- Job: the face of a frog-shaped robot, which also holds its distance sensor. The sensor's two round cans should read as the eyes.
- Sensor, seen from the front: cans 16 mm across and 25 mm apart; M1.6 fixing holes on 41.5 x 17 mm, centred between the cans; a metal crystal 10 x 3.5 mm, centred 7 mm below the cans, which also stands forward. So do the header's four solder joints, 1 mm high, in a row 8.2 mm above the cans' centres.
- The face stands upright on a deck 3 mm thick. From the middle of its lower edge, the deck offers two slots of 7.3 x 3.3 mm at ±12 mm, and a 3.2 mm hole at 0 for an M3 screw from below.
- Load: the 9 g sensor, and pupils pulling plugs off it.
- It must come off again without damage. Indoor use; the frog should be green.
- 2,000 a year; the maker can't pay for moulds.

A frog is mostly eyes and mouth, so I draw the outline from circles: two 20 mm radius cheeks, 67 mm wide together, and two 14.2 mm lobes round the eyes. Green 3 mm acrylic, laser-cut, fits the deck's 3.3 mm slots and gives any outline without a mould.

The eye holes are 16.5 mm for the 16 mm cans, centred 37 mm above the deck, which leaves room for a mouth below. The lobes also hold the sensor's screws; the upper holes keep 1.5 mm of rim. A 1.3 mm nut on each screw, between face and board, keeps the 1 mm solder joints off the acrylic. A 10.6 x 4 mm slot takes the crystal and passes for a nose.

Two 7 mm tabs locate the lower edge. Between them a T-shaped slot, 8 mm deep, holds an M3 nut for the screw from below, so nothing is glued. The smile is cut right through. Its lowest point stays 1.8 mm above that slot, and this is a weak spot.

The model, in OpenSCAD:

```openscad
// Face, lying on its back: y is the height above the deck, and the front is at z = T.

$fn = 192;
eps = 0.01;

T = 3;
M3_HOLE = 3.2;
M16_HOLE = 1.8;
SLOT_DEPTH = 8;  // T-slot for an ISO 4032 M3 nut
NUT_SEAT = 3;
NUT_POCKET = [5.7, 2.6];
CHEEK_R = 20;
CHEEK_X = 13.5;
CHEEK_H = 19;
LOBE_R = 14.2;
EYE_PITCH = 25;
EYE_H = 37;
EYE_HOLE = 16.5;
LOBE_FILLET = 1;
FACE_TAB = 7;
FACE_TAB_PITCH = 24;
NOSE = [10.6, 4];
NOSE_DROP = 7;
SMILE_X = 16.8;
SMILE_H = 18.3;
SMILE_TIP = 1.3;
SMILE_UPPER = 12.9;  // where the straight lips would meet, and their rounding
SMILE_LOWER = 8.6;
SMILE_R = [16, 9];
SENSOR_HOLES = [41.5, 17];
SIDES = [1, -1];

function arc(centre, r, from, to, steps = 32) =
    [for (i = [0:steps])
        let (a = from + (to - from) * i / steps)
        centre + r * [cos(a), sin(a)]];

module slot(pitch, r) {
    hull()
        for (side = SIDES)
            translate([side * pitch / 2, 0]) circle(r);
}

// A screw's channel and its nut's pocket, entering the plate from y = 0.
module t_slot() {
    translate([-M3_HOLE / 2, -eps]) square([M3_HOLE, SLOT_DEPTH + eps]);
    translate([-NUT_POCKET[0] / 2, NUT_SEAT]) square(NUT_POCKET);
}

module smile() {
    upper = atan((SMILE_H + SMILE_TIP / 2 - SMILE_UPPER) / SMILE_X);  // slopes of the lips
    lower = atan((SMILE_H - SMILE_TIP / 2 - SMILE_LOWER) / SMILE_X);
    polygon(concat(
        arc([0, SMILE_LOWER + SMILE_R[1] / cos(lower)], SMILE_R[1], -90 - lower, -90 + lower),
        arc([SMILE_X, SMILE_H], SMILE_TIP / 2, -90, 90),
        arc([0, SMILE_UPPER + SMILE_R[0] / cos(upper)], SMILE_R[0], -90 + upper, -90 - upper),
        arc([-SMILE_X, SMILE_H], SMILE_TIP / 2, 90, 270)
    ));
}

module outline() {
    difference() {
        // rounds the inner corners between the lobes and the cheeks
        offset(r = -LOBE_FILLET) offset(delta = LOBE_FILLET) {
            translate([0, CHEEK_H]) slot(2 * CHEEK_X, CHEEK_R);
            for (side = SIDES)
                translate([side * EYE_PITCH / 2, EYE_H]) circle(LOBE_R);
        }
        translate([-2 * CHEEK_R, -T]) square([4 * CHEEK_R, T]);
    }
    for (side = SIDES)
        translate([side * FACE_TAB_PITCH / 2 - FACE_TAB / 2, -T])
            square([FACE_TAB, T + eps]);
}

module face() {
    linear_extrude(T)
        difference() {
            outline();
            translate([0, EYE_H])
                for (side = SIDES) {
                    translate([side * EYE_PITCH / 2, 0]) circle(d = EYE_HOLE);
                    for (way = SIDES)
                        translate([side * SENSOR_HOLES[0] / 2, way * SENSOR_HOLES[1] / 2])
                            circle(d = M16_HOLE);
                }
            translate([0, EYE_H - NOSE_DROP])
                slot(NOSE[0] - NOSE[1], NOSE[1] / 2);  // takes the sensor's crystal
            smile();
            t_slot();
        }
}

face();
```
